The cover over a motor's encoder also carries its cable receptacle. Measure from the mouth, rearward, and from the shaft's axis. Angles start at the horizontal, and the top is at 90 degrees.

It closes on a pilot for a 76 mm bore, 5 mm long, with an O-ring. Four M4 screws hold it at radius 47 mm, at 30, 150, 240 and 300 degrees. Four M3 cap heads of its neighbour, 3 mm high, stand at radius 44.5 mm, at 60, 120, 210 and 330 degrees.

Inside is an encoder 36 mm across that ends at 29.3 mm, with leads looped round it out to radius 32 mm. A 5 mm and a 3 mm bundle each need a clip near the top.

The receptacle stands on top, its axis at 20.4 mm and its seat 43.4 mm above the shaft. Its base is 28 mm square, with M3 screws on a 22.6 mm square and a 20 mm way for leads. A 21 x 1 mm O-ring under the base seals round that way. The base also earths the painted cover, so the seat stays bare.

Hosing must not get in. Keep within 50 mm of length. Yearly need: 12,000.

The shape is a closed shell with bosses and a side opening, wanted 12,000 times a year, so it is die-cast in A380. It parts at the mouth, and a side core forms the opening. The mouth, the 76 mm seat, the receptacle's seat and opening, and the M3 and M4 holes are machined. This is done after painting, so the receptacle's seat is bare metal and earths the cover.

The cover is 42.7 mm long with a 3 mm back, which leaves about 10 mm behind the encoder for leads. The outside narrows toward the back, so it leaves the die easily.

The receptacle's screws must not open a path for water. They go into blind holes in two ribs under the seat. With at least 10 mm of metal there, an 8 mm drilling leaves more than 1 mm below its point.

Cores from the mouth hollow the four corners outside the seal. They thin the metal and take the neighbour's screw heads. Two bosses, 28 degrees either side of the top, have cored holes for ST3.5 tapping screws, so the clips need no threads cut.

The part in CadQuery (millimetres):

```python
"""Rear cover. Its mouth is at z = 0 on the shaft's axis, and it runs rearward toward -z; y is up.

Sizes named ..._Z are counted from the motor's mounting face, 112.9 ahead of the mouth.
The plate is the neighbour with the pilot, and the barrel is the motor's housing ahead of it.
"""

import math
import cadquery as cq

FRAME = 89.4
HALF = FRAME / 2
RECESS = 28.5  # walls of the corner recesses, which leave room for M6 mounting screws and their key
RECESS_R, TIP_R = 6, 2
DRAFT = 1.5
CAST_STOCK = 0.5  # on the machined faces of the die castings
LEAD_IN = 0.5
FLANGE_T = 9.9
TIE_R, TIE_ANGLE = 47, 30  # the housing screws
M4_CLEAR = 4.5
SHORT_SPIGOT_L = 5
BARREL_L = 99
BARREL_REAR_Z = -FLANGE_T - BARREL_L
PLATE_T = 4
PLATE_REAR_Z = BARREL_REAR_Z - PLATE_T
COVER_PILOT_D = 76
BODY_L, EAR_T, COVER_EDGE_R, COVER_BACK_T = 155.6, 3.5, 2.5, 3
COVER_L = BODY_L + PLATE_REAR_Z
COVER_FRONT = [(28.3, 44.5, 2.6), (28.3, 28.7, 5), (35.1, 27.3, 2.8), (35.4, 18.3, 5), (44.5, 15, 2.8),
               (44.5, -28.3, 2.6), (28.7, -28.3, 5), (27.3, -35.1, 2.8), (18.3, -35.4, 5), (15, -44.5, 2.8)]
COVER_BACK = [(21.3, 43.5, 4.5), (22, 27, 5), (28.2, 24, 2.8), (29.8, 16.8, 5), (37.3, 13, 2.8),
              (37.3, -23.5, 4.5), (24.5, -25.5, 5), (22, -32.3, 2.8), (14.3, -34, 5), (11, -41.6, 2.8)]
ROOM_FRONT = [(25, 38.5, 3), (25, 29.8, 5), (35.3, 14.9, 3), (40.7, 12.5, 2), (40.7, -25, 3), (29.8, -25, 5), (14.9, -35.3, 3), (12.5, -40.7, 2)]
ROOM_BACK = [(18.5, 37.2, 3), (19.3, 25.5, 5), (29, 12.8, 3), (34.5, 10.3, 2), (34.5, -20.8, 3), (23.5, -22.8, 5), (11, -33, 3), (8.8, -38.3, 2)]
CORNER_CORES = [([(26.1, 42.4, 2.8), (15.5, 42.4, 1.5), (15.5, 37.9, 1.5), (26.1, 31.3, 1.5)],
                 [(20, 41.2, 1.2), (16.6, 41.2, 1), (16.6, 38.4, 1), (20, 36.3, 1)], 37),
                ([(42.4, -26.1, 2.8), (42.4, -15.5, 1.5), (37.9, -15.5, 1.5), (31.3, -26.1, 1.5)],
                 [(39.4, -24.2, 1.8), (39.4, -17, 0.6), (37.7, -17, 0.6), (33.2, -24.2, 1)], 20)]
COVER_SEAT_DEEP = SHORT_SPIGOT_L + LEAD_IN
CLIP_ANGLE, CLIP_SCREW_R, CLIP_Z = 28, 31, -144  # two bosses, either side of the top
CLIP_BOSS_D, CLIP_PILOT_D, CLIP_PILOT_DEEP = 8, 2.9, 8.2  # cored for tapping screws ST3.5
PAD_THREAD_DEEP, PAD_DRILL_DEEP, PAD_RIB_W, PAD_RIB_Y = 6.8, 8, 7, 32.5  # blind, in two ribs under the seat
PAD_W, PAD_R, PAD_Y = 29, 3.3, 43.4  # the connector's milled seat
CONNECTOR_Z, OPENING_D = -133.3, 20
BASE_SCREWS = 22.6


def polar(r, angle):
    return r * math.cos(math.radians(angle)), r * math.sin(math.radians(angle))


def both_sides(half):
    return half + [(-x, *rest) for x, *rest in reversed(half)]


def outline(corners, z=0.0):
    """A flat wire at z through corners (x, y) or (x, y, radius)."""
    points = [cq.Vector(c[0], c[1], 0) for c in corners]
    face = cq.Face.makeFromWires(cq.Wire.makePolygon(points, close=True))
    for x, y, r in [c for c in corners if len(c) > 2]:
        corner = min(face.Vertices(), key=lambda v: math.hypot(v.X - x, v.Y - y))
        face = face.fillet2D(r, [corner])
    return face.outerWire().translate(cq.Vector(0, 0, z))


def turned(points):
    """A round piece about z, from half its section through (radius, z)."""
    return cq.Workplane("XZ").polyline(points).close().revolve(360, (0, 0, 0), (0, 1, 0))


def loft(wires, ruled=True):
    return cq.Workplane(obj=cq.Solid.makeLoft(wires, ruled))


def drafted(wire, height):
    return cq.Workplane(obj=wire).toPending().extrude(height, taper=DRAFT)


def lean(depth, angle=DRAFT):
    return depth * math.tan(math.radians(angle))


REAR_TIES = [polar(TIE_R, a) for a in (TIE_ANGLE, 180 - TIE_ANGLE, 270 - TIE_ANGLE, 270 + TIE_ANGLE)]
CLIP_ANGLES = (90 + CLIP_ANGLE, 90 - CLIP_ANGLE)  # power, data
BASE_HOLES = [(i * BASE_SCREWS / 2, j * BASE_SCREWS / 2) for i in (-1, 1) for j in (-1, 1)]


def body_corners():
    """The cross-shaped outline that barrel, plate and cover share."""
    upper = [(RECESS, HALF, TIP_R), (RECESS, RECESS, RECESS_R), (HALF, RECESS, TIP_R / 2)]
    return both_sides(upper + [(x, -y, r) for x, y, r in reversed(upper)])


def tapped_hole(d, pitch, deep, drilled):
    """A blind tapped hole that runs down from z = 0."""
    core = (d - pitch) / 2
    return turned([(0, 0), (d / 2, 0), (d / 2, -deep), (core, -deep), (core, -drilled), (0, -drilled - lean(core, 31))])


PAD_AT = CONNECTOR_Z - PLATE_REAR_Z


def cover_room():
    """Round at the mouth, where it seals on the plate's pilot."""
    r = COVER_PILOT_D / 2 - CAST_STOCK
    return (
        loft([outline(both_sides(ROOM_FRONT), CAST_STOCK), outline(both_sides(ROOM_BACK), COVER_BACK_T - COVER_L)])
        .faces("<Z").edges().fillet(1.5)
        .intersect(turned([(0, 0), (r, 0), (r - lean(COVER_L), -COVER_L), (0, -COVER_L)]))
        .union(turned([(0, CAST_STOCK), (r + 0.2, CAST_STOCK), (r - 0.2, CAST_STOCK - COVER_SEAT_DEEP),
                       (0, CAST_STOCK - COVER_SEAT_DEEP)]))
    )


def corner_cores():
    """Outside the seal; they thin the four corners and take the heads of the plate's screws."""
    upper, lower = [loft([outline(mouth, CAST_STOCK), outline(floor, -deep)]) for mouth, floor, deep in CORNER_CORES]
    return upper.union(lower).mirror("YZ", union=True)


def cover_section(z, inset=0.0):
    """The cover's outside at z behind its mouth."""
    share = (-z - EAR_T) / (COVER_L - EAR_T)
    half = [tuple(a + share * (b - a) for a, b in zip(front, back)) for front, back in zip(COVER_FRONT, COVER_BACK)]
    wire = outline(both_sides(half), z)
    return wire.offset2D(-inset)[0] if inset else wire


PAD = cq.Plane(origin=(0, PAD_Y, PAD_AT), xDir=(1, 0, 0), normal=(0, 1, 0))


def opening_core(above):
    """The side core of the opening for the leads, from under the ribs to so far above the seat."""
    r, deep = OPENING_D / 2 - CAST_STOCK, PAD_Y - PAD_RIB_Y + 1
    return cq.Solid.makeCone(r - lean(deep, 2), r + lean(above, 2), deep + above,
                             cq.Vector(0, PAD_Y - deep, PAD_AT), cq.Vector(0, 1, 0))


def cover_casting():
    """As it leaves the die, which parts at the mouth."""
    edge = [polar(COVER_EDGE_R, angle) for angle in (0, 22.5, 45, 67.5, 90)]
    casting = (
        loft([cover_section(-EAR_T), cover_section(COVER_EDGE_R - COVER_L)])
        .union(loft([cover_section(COVER_EDGE_R - COVER_L - back, COVER_EDGE_R - out) for out, back in
                     [(out, back) for back, out in edge]], ruled=False))
        if False else
        loft([cover_section(-EAR_T), cover_section(COVER_EDGE_R - COVER_L)])
        .union(loft([cover_section(COVER_EDGE_R - COVER_L - back, COVER_EDGE_R - out) for out, back in edge], ruled=False))
    )
    casting = (
        casting
        .union(drafted(outline(body_corners(), CAST_STOCK), -(EAR_T + CAST_STOCK)))
        .cut(cover_room())
        .cut(corner_cores())
    )
    for x in (-BASE_SCREWS / 2, BASE_SCREWS / 2):
        rib = [(x - PAD_RIB_W / 2, PAD_RIB_Y, 2.5), (x + PAD_RIB_W / 2, PAD_RIB_Y, 2.5), (x + PAD_RIB_W / 2, PAD_Y - 3),
               (x - PAD_RIB_W / 2, PAD_Y - 3)]
        casting = casting.union(drafted(outline(rib, COVER_BACK_T - COVER_L - 0.5), COVER_L - COVER_BACK_T - COVER_SEAT_DEEP + 1))
    for angle in CLIP_ANGLES:  # bosses for the lead clips, run into the wall, with cored holes
        top = CLIP_Z - PLATE_REAR_Z
        boss = (
            cq.Workplane("XY", origin=(0, 0, top))
            .pushPoints([polar(CLIP_SCREW_R + 2, angle)])
            .slot2D(4 + CLIP_BOSS_D, CLIP_BOSS_D, angle)
            .extrude(-(COVER_L - COVER_BACK_T + top + 0.3), taper=-2)
        )
        pilot = cq.Solid.makeCone(CLIP_PILOT_D / 2 - 0.1, CLIP_PILOT_D / 2 + 0.1, CLIP_PILOT_DEEP,
                                  cq.Vector(*polar(CLIP_SCREW_R, angle), top - CLIP_PILOT_DEEP), cq.Vector(0, 0, 1))
        casting = casting.union(boss).cut(cq.Workplane(obj=pilot))
    return casting.cut(cq.Workplane(obj=opening_core(3)))


cover = (
    cover_casting()
    .cut(cq.Workplane("XY").box(2 * FRAME, 2 * FRAME, 1, centered=(True, True, False)))
    .cut(turned([(0, 0), (COVER_PILOT_D / 2 + lean(1, 30), 0), (COVER_PILOT_D / 2, -1), (COVER_PILOT_D / 2, -COVER_SEAT_DEEP),
                 (0, -COVER_SEAT_DEEP)]))
    .cut(cq.Workplane("XY").pushPoints(REAR_TIES).circle(M4_CLEAR / 2).extrude(-(EAR_T + 0.1)))
    .cut(cq.Workplane(PAD).rect(PAD_W, PAD_W).extrude(3).edges("|Y").fillet(PAD_R))
    .cut(cq.Workplane(PAD).circle(OPENING_D / 2).extrude(-(PAD_Y - PAD_RIB_Y + 1)))
)
hole = tapped_hole(3, 0.5, PAD_THREAD_DEEP, PAD_DRILL_DEEP).val()
for x, y in BASE_HOLES:
    cover = cover.cut(cq.Workplane(obj=hole.moved(PAD.location * cq.Location((x, y, 0)))))

result = cover
```
